A plastic engine hood, about 15 kg, swings up on two ribs inside it. Design the rib, one shape for all four places on a machine (160 a year). Origin at the hinge pin, y outward, z up.

- Hinge pin: 12 mm.
- Gas spring: 12 mm pin at (210, -95), 600 N, acting 230 mm from the hinge.
- Hood fixing: an upright plate with its back at y = 834, from z = -700 to -370.
- A fixed wall at y = 25 to 30 has a slot for the rib, 12 mm wide, its floor at z = -110.
- The hood starts just outside that wall. Its inner skin lies at about z = -36 there, -70 at y = 430, -120 at y = 680 and -170 at y = 790.
- The engine below needs the room, so stay close to the skin.

The hinge lies inboard of the hood and above its edge. The rib therefore starts at the pin, dips through the wall's slot under the hood's rim, and then follows the skin out and down to the fixing plate.

I cut it flat from 6 mm S235. A bent tube would need end fittings for both pins, while a plate takes them as plain 12.2 mm holes. At 6 mm it has 3 mm each side in the slot, and it clears the slot's floor by 4 mm.

The spring turns the hood with 600 N x 0.23 m = 138 N m. Even if one rib bent under all of it, the 46 mm depth at the spring's hole gives 66 MPa. Large radii of 160 to 300 mm follow the skin. The inside corner below the hinge pin stays sharp, and so does the leg's top, where both edges turn by 22 degrees. Even under the whole 138 N m, the 37 mm neck at that inside corner sees 101 MPa. The outer end is a straight leg 40 mm wide and 300 mm long, giving the fixing plate a long weld that spreads the load over the plastic.

CAD program (build123d, mm):

```python
"""Hood bow. Drawn flat: x and y here are the brief's y and z, but counted from the machine's middle and the floor, so the hinge pin is at (270, 1945)."""

from build123d import *

HOOD_OUT = 1130
HOOD_WALL = 5
HOOD_PANEL = 18
HOOD_HINGE = (270, 1945)
BOW_PLATE = 6
STRUT_HEAD = (480, 1850)
PANEL_IN = HOOD_OUT - HOOD_PANEL - HOOD_WALL


def outline(corners):
    """A closed outline; a third number rounds that corner."""
    with BuildSketch() as sketch:
        area = sum(a[0] * b[1] - a[1] * b[0] for a, b in zip(corners, [*corners[1:], corners[0]]))
        Polygon(*[c[:2] for c in (corners if area > 0 else corners[::-1])], align=None)
        for x, y, *radius in corners:
            if radius:
                fillet(sketch.vertices().sort_by_distance((x, y, 0))[0], radius[0])
    return sketch.sketch


def plate(thick, corners, holes=(), windows=()):
    """A cut plate on z = 0. corners: an outline, or the diameter of a disc. holes: x, y, diameter."""
    with BuildPart() as piece:
        with BuildSketch():
            add(outline(corners)) if isinstance(corners, list) else Circle(corners / 2)
            for x, y, d in holes:
                with Locations((x, y)):
                    Circle(d / 2, mode=Mode.SUBTRACT)
            for window in windows:
                add(outline(window), mode=Mode.SUBTRACT)
        extrude(amount=thick)
    return piece.part


(y, z), foot = HOOD_HINGE, PANEL_IN - 3.2
corners = [(y - 17, z + 16, 14), (y + 17, z + 16, 14), (y + 20, 1888), (700, 1858, 300), (950, 1790, 200), (1060, 1670, 200), (foot, 1560), (foot, 1260),
           (foot - 40, 1260), (foot - 40, 1552), (1026, 1648, 160), (932, 1754, 160), (695, 1815, 300), (y - 17, 1842, 30)]

result = plate(BOW_PLATE, corners, [(y, z, 12.2), (*STRUT_HEAD, 12.2)])
```
